The left side of a farm drone stands on one landing hoop with a front and a rear leg. The hoop's plane leans inward by 13.5°. In that plane, positions are rearward and up from the feet's centre line, which lies 20 mm above the ground. The legs end at (−222, 742) and (106, 742) in sockets with 32.6 mm bores, 125 mm long, crossed by M6 bolts 22 and 58 mm from the top. They run down and outward, at 12.8° to the upright in front and 23.6° behind. Crossbar clamps with 6 mm pegs on both sides grip the front leg at 502 mm up and the rear leg at 314 mm. Rubber feet sit near −306 and 326 mm. The hopper's side bulges out between the legs, at its widest from −105 to 50 mm. A hard landing puts up to 950 N on a foot; 20,000 a year are needed, for rough, wet ground.

One bent tube makes both legs and the runner between them, so no joint lies near the ground. It is 6061-T6, 32 mm across with a 2 mm wall, bent soft and aged afterwards, because the hardened tube could crack in the bends.

The rear leg is worst at its socket's mouth, 170 mm ahead of the foot. Even if the runner gave no help, 950 N × 170 mm on a section modulus of 1,331 mm³ makes about 120 MPa fore and aft. The hoop's lean adds sideways bending, which the crossbars share; a drop test must settle the sum.

All bends have a 68 mm radius, so one former serves. Between the feet the runner rises by 46 mm, which keeps it clear of stones and stubble while the feet carry the weight. Holes of 6.6 mm take the socket bolts and 6.4 mm holes the clamps' pegs. Powder coating covers the tube.

The part in CadQuery (millimetres):

```python
"""Left hoop."""

import math
import cadquery as cq

CLEAR = {3: 3.4, 4: 4.5, 5: 5.5, 6: 6.6, 8: 9}
HOOP_LEAN = 13.5
LEG_D = 32
LEG_WALL = 2
HOOP_R = 68
LEG_TOP, LEG_TOPS, LEG_FEET = 742, {"front": -222, "rear": 106}, {"front": -391, "rear": 430}
SKID_RISE, SKID_RAMP, SKID_FLAT = 46, 80, (-232, 250)
HOOP = [(LEG_TOPS["front"], LEG_TOP), (LEG_FEET["front"], 0), (SKID_FLAT[0], 0), (SKID_FLAT[0] + SKID_RAMP, SKID_RISE),
        (SKID_FLAT[1] - SKID_RAMP, SKID_RISE), (SKID_FLAT[1], 0), (LEG_FEET["rear"], 0), (LEG_TOPS["rear"], LEG_TOP)]
BAR_UP = {"front": 502, "rear": 314}
LEG_BOLTS = (22, 58)
PEG_D = 6


def leg_way(end):
    return cq.Vector(LEG_TOPS[end] - LEG_FEET[end], LEG_TOP, 0).normalized()


def on_leg(end, down):
    return cq.Vector(LEG_TOPS[end], LEG_TOP, 0) - leg_way(end) * down


def landing_hoop():
    path = cq.Wire.makePolygon([cq.Vector(x, y, 0) for x, y in HOOP]).fillet(HOOP_R)
    hoop = (
        cq.Workplane(cq.Plane(origin=(*HOOP[0], 0), xDir=(0, 0, 1), normal=leg_way("front")))
        .circle(LEG_D / 2)
        .circle(LEG_D / 2 - LEG_WALL)
        .sweep(path)
    )

    bolts = [on_leg(end, down).toTuple() for end in LEG_TOPS for down in LEG_BOLTS]
    hoop = hoop.cut(cq.Workplane("XY").pushPoints(bolts).circle(CLEAR[6] / 2).extrude(LEG_D, both=True))

    # the peg holes run square to both the leg and the leaning crossbar
    lean = math.radians(HOOP_LEAN)
    bar = cq.Vector(0, math.sin(lean), math.cos(lean))
    for end in LEG_TOPS:
        way = leg_way(end)
        at = on_leg(end, (LEG_TOP - BAR_UP[end]) / way.y)
        peg = cq.Workplane(cq.Plane(origin=at, xDir=way, normal=bar.cross(way)))
        hoop = hoop.cut(peg.circle((PEG_D + 0.4) / 2).extrude(LEG_D, both=True))
    return hoop


result = landing_hoop()
```
